Two cross bars join the side arms of a patrol robot's hinged hood frame and carry the hood panel. The arms are 8 mm aluminium plates with inner faces 559 mm apart. Two plastic blocks, each 160 mm long and with a 25 mm wide sole, sit on top of each bar; their M6 threads face down, at 85 and 195 mm on both sides of the bar's middle. The screws have 10 mm heads and must be reached from below with the blocks in place. Panel and lamps weigh about 8 kg, which over bumps puts some 120 N on each bar. It is damp under the hood. Eighty bars a year.

A 25 × 25 × 2 square tube of 6061-T6 matches the blocks' soles and welds to the arms. It is sawn to 559 mm, so it fits between their faces without notching.

Screws right through the tube would crush it or need spacers. I let each head bear on the inside of the top wall instead. The top has 6.6 mm holes, and the bottom wall has 12 mm holes in line, through which the 10 mm head and its key pass. A short M6 × 12 screw then reaches 10 mm into the block.

Strength isn't critical. With 60 N at each block, 140 mm from an arm, the bar bends with 8.4 N m. At the drilled section, with about 0.77 cm³ left, that is 11 MPa. The eight holes are drilled in a jig, so any block fits.

CAD program (build123d, mm):

```python
"""Hood bar."""

from build123d import *

X, Y, Z = Vector(1, 0, 0), Vector(0, 1, 0), Vector(0, 0, 1)
CLEARANCE = {3: 3.4, 4: 4.5, 5: 5.5, 6: 6.6, 8: 9, 10: 11}
RIVET_NUT, RIVET_HEAD = {6: (9, 14), 8: (11, 16)}, 0.5  # thread: body, length; the height of the small 90 degree head
COUNTERSINK = {body: body + 2 * RIVET_HEAD for body, _ in RIVET_NUT.values()}
TUBE_WALL, TUBE_WALLS = 2, {"top": [Z], "bottom": [-Z], "sides": [Y, -Y]}


def rod(start, way, diameter, length):
    return Solid.make_cylinder(diameter / 2, length, Plane(start, z_dir=way))


def box_tube(length, holes=(), size=40, wall=TUBE_WALL, radius=4):
    """Square tube along X. holes: (x, diameter, the walls that it passes: "top", "bottom" or "sides")."""
    with BuildPart() as tube:
        with BuildSketch(Plane.YZ):
            RectangleRounded(size, size, radius)
            RectangleRounded(size - 2 * wall, size - 2 * wall, radius - wall, mode=Mode.SUBTRACT)
        extrude(amount=length / 2, both=True)
        for x, diameter, walls in holes:
            for way in TUBE_WALLS[walls]:
                add(rod((x, 0, 0), way, diameter, size), mode=Mode.SUBTRACT)
                if diameter in COUNTERSINK:
                    add(Solid.make_cone(COUNTERSINK[diameter] / 2, diameter / 2, RIVET_HEAD, Plane(X * x + way * size / 2, z_dir=-way)), mode=Mode.SUBTRACT)
    return tube.part


DECK_X = 300
ACCESS = 12


def screwed_up(x):
    return (x, CLEARANCE[6], "top"), (x, ACCESS, "bottom")


CAGE = 25
CAGE_WALL = 2
CAGE_CORNER = 3
HOOD_ARM = 8
HOOD_ARM_X = DECK_X - CAGE / 2 - HOOD_ARM  # its inner face
HOOD_BLOCK_X = 140
HOOD_SCREW_PITCH = 110
HOOD_SCREW_XS = [k * HOOD_BLOCK_X + i * HOOD_SCREW_PITCH / 2 for k in (-1, 1) for i in (-1, 1)]
HOOD_BAR = (2 * HOOD_ARM_X, [hole for x in HOOD_SCREW_XS for hole in screwed_up(x)], CAGE, CAGE_WALL, CAGE_CORNER)

result = box_tube(*HOOD_BAR)
```
